- Seals the gap where a dirt duct passes up through the floor of a dock's bag chamber.
- Datum: floor under the dock's centre; x right, y to the rear, z up.
- Duct: upright, 34 × 34, x ±17, y -72 to -38. Its rear side is up to 0.7 narrower.
- Chamber floor: underside at z 124, with a hole 0.2 larger than the duct all round. At the middle of the rear side a notch, 8 wide, runs back to y -36 and passes two thin leads.
- Room: the dock's front wall is at y -75.5.
- Pressure: up to 20 kPa of suction above, room pressure below.
- Assembly: the chamber is lowered over the duct, which slides about 100 mm through the seal.
- One per dock, 60,000 a year.

The gap is small but uneven, and two leads run through it, so the seal has to give way locally. Closed-cell foam does that and lets no air through. Die-cut from adhesive-backed sheet, it needs no mould.

I stick it under the chamber floor, not on top. Suction then pulls it against the floor, and a weak spot in the glue closes instead of peeling.

The hole is 32.2 mm square, 0.9 mm smaller than the duct on each side. At the duct's narrower rear about 0.6 mm of squeeze is left, and the foam closes round the leads. The outside is 40.8 mm square. That leaves 3.2 mm of glued width round the floor's hole, still 1.4 mm behind the notch, and the front edge just clears the dock's wall. A thickness of 5 mm gives the foam enough body to stay flat while the duct slides through.

The model, in build123d:

```python
"""Riser seal. x and y are the dock's; z = 0 is the seal's underside, which lies at z 119 in the dock."""

from build123d import *

WALL = 2
THICK_FOAM_T = 5
RISER_X = 17
RISER_Y0 = -70
RISER_Y1 = -38


def rect(x0, x1, y0, y1, r=0):
    with BuildSketch() as s:
        with Locations(((x0 + x1) / 2, (y0 + y1) / 2)):
            RectangleRounded(abs(x1 - x0), abs(y1 - y0), r) if r else Rectangle(abs(x1 - x0), abs(y1 - y0))
    return s.sketch


def riser_plan(grow):
    return rect(-RISER_X - grow, RISER_X + grow, RISER_Y0 - WALL - grow, RISER_Y1 + grow)


outline = riser_plan(3.4) - riser_plan(-0.9)
t = THICK_FOAM_T

with BuildPart() as seal:
    extrude(outline, t)

result = seal.part
```
